A drive wheel of our robotic mower is clamped on its shaft by a nut, and its plastic hub must not be crushed against the shaft's shoulder. Design the piece between them.

The shaft is 12 mm in diameter. From the shoulder outward it has two flats, 9 mm across, so the shoulder is only the two small segments beside them. The hub's end face is 18 mm across, with a matching flatted hole. The clamp force reaches about 3 kN. We will place the shoulder to suit your thickness.

It sits outside the shaft seal, in wet grass. Two per mower make 60,000 a year.

The two segments of the shoulder offer only about 16 mm². At 3 kN that is some 190 MPa, far too much for a plastic hub but bearable for steel. A stiff washer spreads the force over the hub's end face, about 155 mm², and brings it down to 19 MPa.

I make it 20 mm across, so that it covers the whole 18 mm face, and 4 mm thick. The hole has flats too, 9.1 mm across in a 12.2 mm round. A plain round hole would slip over the shoulder and carry nothing.

Bending sets the thickness. On each half, 1.5 kN from the hub acts 4.5 mm from the line through the middles of the two segments, and the shoulder answers only 1.5 mm from it: 4.5 N m. The section on that line is 10.9 mm wide in all, so at 2 mm thick it would see about 620 MPa, and soft 304 yields at about 210. The washer would bend and press the hub hardest beside the segments. At 4 mm the stress is 155 MPa. Please place the shoulder 4 mm inward of the hub's end face.

Stainless 304 needs no coating in wet grass. At 60,000 a year a progressive die pierces the hole and then blanks the ring, and tumbling takes off the burr. A compound die would need a cutting wall as thin as the ring, 3.9 mm, which is too weak for 4 mm stock.

The model, in FreeCAD:

```python
"""Thrust washer. It lies on the shoulders beside the shaft's flats and spreads their push over the hub's face."""

import math
import FreeCAD as App
import Part
from FreeCAD import Vector

SHAFT_D = 12
SHAFT_FLATS = 9
THRUST_D = 20
THRUST_T = 4  # at 2 it would bend over the shoulder's two segments


def flatted(d, flats, z0, z1):
    """A round with two flats."""
    r = d / 2
    y = flats / 2
    x = math.sqrt(r**2 - y**2)
    wire = Part.Wire([
        Part.LineSegment(Vector(-x, -y, z0), Vector(x, -y, z0)).toShape(),
        Part.Arc(Vector(x, -y, z0), Vector(r, 0, z0), Vector(x, y, z0)).toShape(),
        Part.LineSegment(Vector(x, y, z0), Vector(-x, y, z0)).toShape(),
        Part.Arc(Vector(-x, y, z0), Vector(-r, 0, z0), Vector(-x, -y, z0)).toShape(),
    ])
    return Part.Face(wire).extrude(Vector(0, 0, z1 - z0))


washer = Part.makeCylinder(THRUST_D / 2, THRUST_T)
washer = washer.cut(flatted(SHAFT_D + 0.2, SHAFT_FLATS + 0.1, 0, THRUST_T))

result = washer
Part.show(result)
```
